- Gives the control panel of a laboratory vacuum oven one smooth face that can be wiped; alcohol will reach it. Rooms up to 40 °C.
- Datum: bench level, middle of the panel; y left, z up, in mm.
- It lies on a coated steel panel that is flat over y ±214, z 19.3 to 165.
- Panel openings at z 88.5: switch 22 x 28.5 at y 176, controller 92 x 45 at y 53.5, gauge 36 square at y -81.5. Valve holes at y -158: 18.5 at z 54.5 and 12.5 at z 130.
- What covers the openings afterwards: switch flange 25 x 31, controller bezel 101 x 53, gauge bezel 40 square, valve nuts 24 and 17 across flats.
- Nuts and snap-in barbs clamp through it, so it may add little thickness.
- Yearly need: 600.

A polyester film suits a face that is wiped with alcohol, and 0.25 mm adds little to the thickness that the nuts and barbs must span. It is self-adhesive and cut in one stroke on a steel-rule die, which is cheap enough for 600 a year.

At 422 x 140 mm it covers nearly the whole panel but stays on the flat, clear of the bends, where a film would lift. The corners are rounded to 11 mm, as a sharp corner peels first.

Each cut-out is 0.7 mm larger all round than the opening in the steel. A slightly misplaced overlay then doesn't hang into an opening and foul the instrument. The bezels, flange and nuts hide the cut edges. The switch has the least to spare: its flange overlaps the cut-out by about 0.5 mm at top and bottom.

CAD program (build123d, mm):

```python
"""Overlay. Its origin is the middle of its outer face, 90 above the bench; x points left, y up and z toward the steel panel."""

from typing import NamedTuple
from build123d import *

LARGE_TUBE = 9.525
SMALL_TUBE = 6.35
OVERLAY_W, OVERLAY_H, OVERLAY_R, OVERLAY_T, OVERLAY_Z = 422, 140, 11, 0.25, 90
INSTRUMENT_Z, SWITCH_Y, CONTROLLER_Y, GAUGE_Y = 88.5, 176, 53.5, -81.5
SWITCH_CUT, CONTROLLER_CUT, GAUGE_CUT = (22, 28.5), (92, 45), 36  # the controller's is 1/8 DIN
VALVE_Y = -158


class Valve(NamedTuple):
    """An angle valve with a soft seat."""
    z: float
    tube: float
    stub_end: float
    grommet: tuple
    knob: tuple  # wheel, hub, how far it stands out
    panel_nut: tuple  # across flats, high
    cap: float
    stem: float
    bar: tuple  # along the side port, and across it
    neck: float
    packing: float  # the bore that takes the gland
    stem_seal: float  # this and the next two are the O-rings' bores
    gland_seal: float
    seat_seal: float
    thread: float
    pitch: float
    engaged: float
    relief: float  # three pitches under the thread, for the tap's lead and for the stem to run on
    seat: float
    thread_end: float  # this and the next three from the panel's face
    side_port: float
    seat_at: float
    end: float


VACUUM = Valve(z=54.5, tube=LARGE_TUBE, stub_end=507, grommet=(15, 9.6, 18), knob=(51, 25, 44), panel_nut=(24, 4), cap=22.225,
               stem=6.35, bar=(44.45, 25.4), neck=18, packing=14, stem_seal=6, gland_seal=11.5, seat_seal=5.7, thread=12, pitch=1.25, engaged=12,
               relief=4, seat=7.5, thread_end=-16, side_port=-20, seat_at=-24.5, end=-43.5)
VENT = Valve(z=130, tube=SMALL_TUBE, stub_end=513, grommet=(11, 6.4, 14), knob=(37, 18, 42), panel_nut=(17, 4), cap=15.875,
             stem=4.76, bar=(31.75, 19.05), neck=12, packing=9, stem_seal=4.5, gland_seal=6.5, seat_seal=3.4, thread=8, pitch=1, engaged=8.5,
             relief=3.15, seat=5, thread_end=-11.5, side_port=-17.5, seat_at=-21, end=-35)


def panel_openings(more=0):
    """The control panel's cut-outs, in the product's y and z."""
    with BuildSketch() as sketch:
        for y, (wide, high) in ((SWITCH_Y, SWITCH_CUT), (CONTROLLER_Y, CONTROLLER_CUT), (GAUGE_Y, (GAUGE_CUT, GAUGE_CUT))):
            with Locations((y, INSTRUMENT_Z)):
                Rectangle(wide + more, high + more)
        for valve in (VACUUM, VENT):
            with Locations((VALVE_Y, valve.z)):
                Circle((valve.neck + 0.5 + more) / 2)
    return sketch.sketch


with BuildPart() as part:
    with BuildSketch():
        RectangleRounded(OVERLAY_W, OVERLAY_H, OVERLAY_R)
        with Locations((0, -OVERLAY_Z)):
            add(panel_openings(1.4), mode=Mode.SUBTRACT)
    extrude(amount=OVERLAY_T)

result = part.part
```
